A drone's starboard fin is closed by two skins; this is the one that faces the middle of the aircraft and gives access to the rudder's servo. x forward, z up from the ground.

- Height: from a skid at z 170 to a corner piece at z 495.
- Leading and trailing edge: x -908 and -954 at z 170, -831 and -952 at z 270, -774 and -960 at z 322, -877 and -1014 at z 388, -982 and -1104 at z 495. Half thickness 3.7 mm at the foot, about 7 at the middle, 6.6 at the top.
- A round root fairing on an axis at z 324 stands through the skin. Its radius is 14 mm from x -757 to -797, 10 at x -867 and 4.5 at x -909.
- Rudder hinge line: from x -945, z 351 to x -1052, z 478; the rudder swings ±25° behind it.
- Servo cover, flat, with its face 8.2 mm from the fin's middle plane, so that it stands about 1 to 3 mm proud of the skin: 11.2 to 42.2 mm ahead of the hinge line, 35.3 to 82.2 mm up from its lower end.
- Side air pressure of about 300 Pa; sun and rain. 40 a year.

A fin far behind the wing has to be light, and its load is small. I vacuum-form the skin from black polycarbonate to a wall of 0.8 mm. The fin is swept and curved in outline but shallow, little over 7 mm deep on each side, so it leaves a simple tool easily.

Three openings are routed afterwards. A long tapering notch follows the root fairing, so the fairing shows as one smooth body through the skin. The notch has 0.35 mm of room round the fairing's radius at the skin's inside; as the fairing curves away from there, the gap seen from outside is about 1 to 2 mm over most of the length. The rudder's bay begins 4.5 mm ahead of the hinge line and runs 1 mm past each end, so the rudder swings freely. Its round nose reaches 4.3 mm ahead of that line, so, seen from the side, the skin's edge stops 0.2 mm short of the nose and doesn't cover it. The nose is foremost at the fin's middle plane, though, and from the skin's edge to its surface there is 1.7 to 1.9 mm of room.

The servo's window is 32.2 by 48.3 mm, which leaves 0.6 to 0.7 mm round the cover. Its corners, and those of the bay, have a radius of 1.6 mm, because a sharp corner in thin polycarbonate is where a crack starts.

The part in build123d (millimetres):

```python
"""Right fin inner skin. The fin is drawn lying down: x points forward, y is the height over the ground, and z points to starboard from the fin's middle plane."""

import math
from bisect import bisect
from functools import cache
from build123d import *

BOND = 0.1  # glue line
TAIL_WALL = 0.8
BOOM_Z = 324
TAIL_Z = 531
CORNER_R = 36
FIN_TOP = TAIL_Z - CORNER_R
FIN_FOOT = 170
FIN = [(158, -917, -954, 3.3), (FIN_FOOT, -908, -954, 3.7), (215, -873, -953, 4.9), (270, -831, -952, 6), (292, -807, -952, 6.6), (310, -782, -955, 7), (322, -774, -960, 7), (336, -799, -970, 7),
       (349, -827, -981, 7), (388, -877, -1014, 6.8), (459, -947, -1074, 6.6), (FIN_TOP, -982, -1104, 6.6)]
FIN_STATIONS = [FIN_FOOT, 176, 185, 197, 211, 226, 241, 255, 268, 279, 288, 296, 303, 310, 316, 322, 328, 334, 340, 347, 355, 365, 377, 391, 406, 422, 438, 453, 467, 479, 488, FIN_TOP - BOND]
STUB_X = -757
FIN_ROOT = [(0, 14), (40, 14), (75, 12.8), (110, 10), (140, 6.8), (152, 4.5)]  # distance behind its mouth, radius
HORN_R, ARM_R, ROD_LONG, LINK_T, ARM_Y = 15, 13, 33, 2.5, 4.5  # ARM_Y: from the servo's case to its arm
FLAP_GAP = 1
FLAP_LIP = 4.5


def faired(rows):
    """A function that runs smoothly through the rows without overshoot, and straight on past the ends."""
    at, values = [r[0] for r in rows], [r[1:] for r in rows]
    steps = [b - a for a, b in zip(at, at[1:])]
    rates = [[(v - u) / h for u, v in zip(a, b)] for a, b, h in zip(values, values[1:], steps)]
    inner = [[3 * (g + h) / ((g + 2 * h) / p + (2 * g + h) / q) if p * q > 0 else 0 for p, q in zip(a, b)] for a, b, g, h in zip(rates, rates[1:], steps, steps[1:])]
    slopes = [rates[0], *inner, rates[-1]]

    def row(s):
        if not at[0] < s < at[-1]:
            k = -1 if s >= at[-1] else 0
            return [v + p * (s - at[k]) for v, p in zip(values[k], slopes[k])]
        k = bisect(at, s) - 1
        t, h = (s - at[k]) / steps[k], steps[k]
        return [(1 + 2 * t) * (1 - t) ** 2 * a + t * (1 - t) ** 2 * h * p + t * t * (3 - 2 * t) * b + t * t * (t - 1) * h * q for a, b, p, q in zip(values[k], values[k + 1], slopes[k], slopes[k + 1])]
    return row


def spaced(a, b, steps):
    return [a + (b - a) * k / steps for k in range(steps + 1)]


def spline(points, closed=False):
    return Edge.make_spline(points, periodic=closed, parameters=list(range(len(points) + closed)))


def joined(*runs):
    """A closed outline: a spline through each run of points, and straight lines between the runs."""
    edges = []
    for run, following in zip(runs, (*runs[1:], runs[0])):
        if len(run) > 1:
            edges.append(spline(run))
        edges.append(Edge.make_line(run[-1], following[0]))
    return Wire(edges)


class Skin:
    """Half of a shell. point(station, t) is its outside, with t from 0 to 1 along a plane section; normal is square to the sections; the inside stops at t = end(station)."""

    def __init__(self, point, normal, wall, steps=18, end=lambda station: 1):
        self.point, self.normal, self.wall, self.steps, self.end = point, Vector(normal), wall, steps, end

    def at(self, station, t, depth=0.0):
        """The point that lies depth under the outside."""
        p = self.point(station, t)
        if not depth:
            return p
        inward = self.normal.cross(self.point(station, t + 0.002) - self.point(station, t - 0.002)).normalized()
        slope = inward.dot(self.point(station + 0.5, t) - self.point(station - 0.5, t))
        return p + inward * depth * math.hypot(1, min(abs(slope), 1))

    def run(self, station, depth=0.0, start=0.0, end=1.0):
        return [self.at(station, t, depth) for t in spaced(start, end, self.steps)]

    def shell(self, stations):
        return Solid.make_loft([joined(self.run(s), self.run(s, self.wall, 0, self.end(s))[::-1]) for s in stations])


def foil(t):
    """Half thickness of a NACA four-digit section, 1 at most, at t squared of the chord."""
    u = t * t
    return 2.969 * t - 1.26 * u - 3.516 * u ** 2 + 2.843 * u ** 3 - 1.036 * u ** 4


class Aerofoil:
    """A flying surface along y. row(y) gives leading and trailing edge, their heights, camber, half thicknesses and hump."""

    def __init__(self, row, wall):
        self.row, self.wall, self.under = row, wall, wall + BOND
        self.half = {side: Skin(lambda y, t, side=side: self.point(y, t, side), (0, -side, 0), wall, end=lambda y, side=side: self.t_under(self.row(y)[1], y, side, wall)) for side in (1, -1)}

    def point(self, y, t, side):
        le, te, z_le, z_te, camber, above, below, hump = self.row(y)
        u = t * t
        mean = z_le + (z_te - z_le) * u + camber * u * (1 - u) * (5.2 - 2.6 * u)
        return Vector(le + (te - le) * u, y, mean + side * ((above if side > 0 else below) * foil(t) + self.wall * u + BOND / 2) + hump * u * (side > 0))

    def t_at(self, x, y):
        le, te = self.row(y)[:2]
        return math.sqrt(min(max((le - x) / (le - te), 0), 1.1))

    def t_under(self, x, y, side, depth):
        t = self.t_at(x, y)
        for _ in range(4 if depth else 0):
            t = self.t_at(self.point(y, t, side).X + x - self.half[side].at(y, t, depth).X, y)
        return t

    def on(self, x, y, side, depth=0.0):
        """The point over or under x, y on that side."""
        return Vector(x, y, self.half[side].at(y, self.t_under(x, y, side, depth), depth).Z)

    def middle(self, x, y):
        return (self.on(x, y, 1) + self.on(x, y, -1)) / 2

    def section(self, y, front=None, rear=None, depth=None):
        """Upper and lower run of the room between the skins, from x = front (the nose) to rear (the trailing edge)."""
        depths = depth if isinstance(depth, tuple) else [self.under if depth is None else depth] * 2
        start, end = 0.02 if front is None else self.t_at(front, y), 1 if rear is None else self.t_at(rear, y)
        runs = [self.half[side].run(y, d, start, end) for side, d in zip((1, -1), depths)]
        for run, side, d in zip(runs, (1, -1), depths):
            run[0], run[-1] = run[0] if front is None else self.on(front, y, side, d), run[-1] if rear is None else self.on(rear, y, side, d)
        return runs[0], runs[1][::-1]

    def room(self, stations, front=None, rear=None, depth=None):
        return Solid.make_loft([joined(*self.section(y, front, rear, depth)) for y in stations])


fin_row = faired(FIN)
fin = Aerofoil(lambda y: (*fin_row(y)[:2], 0, 0, 0, fin_row(y)[2], fin_row(y)[2], 0), TAIL_WALL)


def block(x0, x1, y0, y1, z0, z1):
    return Solid.make_box(abs(x1 - x0), abs(y1 - y0), abs(z1 - z0), Plane((min(x0, x1), min(y0, y1), min(z0, z1))))


def polygon(points, radius=0.0):
    face = Face(Wire.make_polygon([Vector(*p) for p in points]))
    return face.fillet_2d(radius, face.vertices()) if radius else face


def slab(face, z0, z1, plane=Plane.XY):
    return Solid.extrude(plane.location * Pos(0, 0, z0) * face, plane.z_dir * (z1 - z0))


def frame(origin, x_dir, z_dir):
    x_dir, z_dir = Vector(x_dir), Vector(z_dir).normalized()
    return Plane(origin, x_dir - z_dir * x_dir.dot(z_dir), z_dir).location


def point(place, x=0.0, y=0.0, z=0.0):
    return (place * Pos(x, y, z)).position


def way(place, x=0.0, y=0.0, z=0.0):
    return point(place, x, y, z) - place.position


class Flap:
    """A control surface with its servo. In its place y is the hinge line, x points forward, and the horn stands toward -z."""

    def __init__(self, surface, a, b, chords, horn, sink):
        self.surface, self.chords, self.horn, self.sink = surface, chords, horn, sink
        a, b = surface.middle(*a), surface.middle(*b)
        mid = (a + b) / 2
        self.long = (b - a).length
        normal = (mid - surface.middle(surface.row(mid.Y)[1], mid.Y)).cross(b - a)
        self.place = frame(a, (b - a).cross(normal), normal)
        nose = round(surface.on(a.X, a.Y, 1).Z - a.Z, 1)
        self.wedge = math.asin((nose - 0.8) / chords[0])
        self.noses = nose, 0.8 + chords[1] * math.sin(self.wedge)
        self.servo_x = math.sqrt(ROD_LONG ** 2 - (HORN_R - ARM_R - sink) ** 2)
        self.servo = self.place * Pos(self.servo_x, horn - ARM_Y, -sink)
        self.eye = self.place * Pos(0, horn, -HORN_R)
        self.arm_eye = self.place * Pos(self.servo_x, horn, -sink - ARM_R)
        self.rod = frame(self.eye.position, self.arm_eye.position - self.eye.position, (self.arm_eye.position - self.eye.position).cross(way(self.place, y=1)))

    def box(self, x0, x1, y0, y1):
        return self.place * block(x0, x1, y0, y1, -30, 30)

    def plan(self, place, x0, x1, y0, y1, z, radius):
        """An upright cut through the skins, under an oblong that lies at height z of a place."""
        return slab(polygon([(point(place, x, y, z).X, point(place, x, y, z).Y) for x, y in ((x0, y0), (x1, y0), (x1, y1), (x0, y1))], radius), -50, 600)

    def gap(self, side, start=-FLAP_GAP):
        return self.plan(self.place, -90, FLAP_LIP, start, self.long + FLAP_GAP, side * self.noses[1] / 2, 1.6)

    def window(self):
        return self.plan(self.servo, -22.4, 9.8, -38.9, 9.4, -4, 1.6)


RUDDER = Flap(fin, (-945, 351), (-1052, 478), (29, 29), 78, 2)
HORN_TAB = (-14, -7)


def make_horn():
    """Drawn in the surface's x and z."""
    with BuildPart() as horn:
        with BuildSketch():
            Polygon((HORN_TAB[0], 2.4), (HORN_TAB[0], -6), (-1.8, -HORN_R - 2.4), (1.8, -HORN_R + 2.4), (HORN_TAB[1], -6), (HORN_TAB[1], 2.4), align=None)
            with Locations((0, -HORN_R)):
                Circle(3)
                Circle(1.015, mode=Mode.SUBTRACT)
        extrude(amount=LINK_T / 2, both=True)
    return horn.part


root_row = faired(FIN_ROOT)


def fin_notch():
    """Where the root fairing stands through a fin's skin."""
    def half(x):
        r = root_row(STUB_X - x)[0] + 0.35
        return math.sqrt(max(r * r - min(max(fin.on(x, BOOM_Z + s * r, 1, TAIL_WALL).Z, 0) for s in (1, -1)) ** 2, 0))
    run = [(STUB_X, FIN_ROOT[0][1] + 0.35), *((x, max(half(x), 3.4)) for x in spaced(STUB_X - 45, STUB_X - FIN_ROOT[-1][0] - 0.4, 8))]
    face = polygon([*((x, BOOM_Z + w) for x, w in run), *((x, BOOM_Z - w) for x, w in run[::-1])])
    return slab(face.fillet_2d(1.6, face.vertices().sort_by(Axis.X)[:2]), -30, 30)


@cache
def make_right_fin_inner_skin():
    with BuildPart() as skin:
        add(fin.half[-1].shell(FIN_STATIONS))
        add([fin_notch(), RUDDER.gap(-1), RUDDER.window()], mode=Mode.SUBTRACT)
    return skin.part


horn = make_horn()

result = make_right_fin_inner_skin()
```
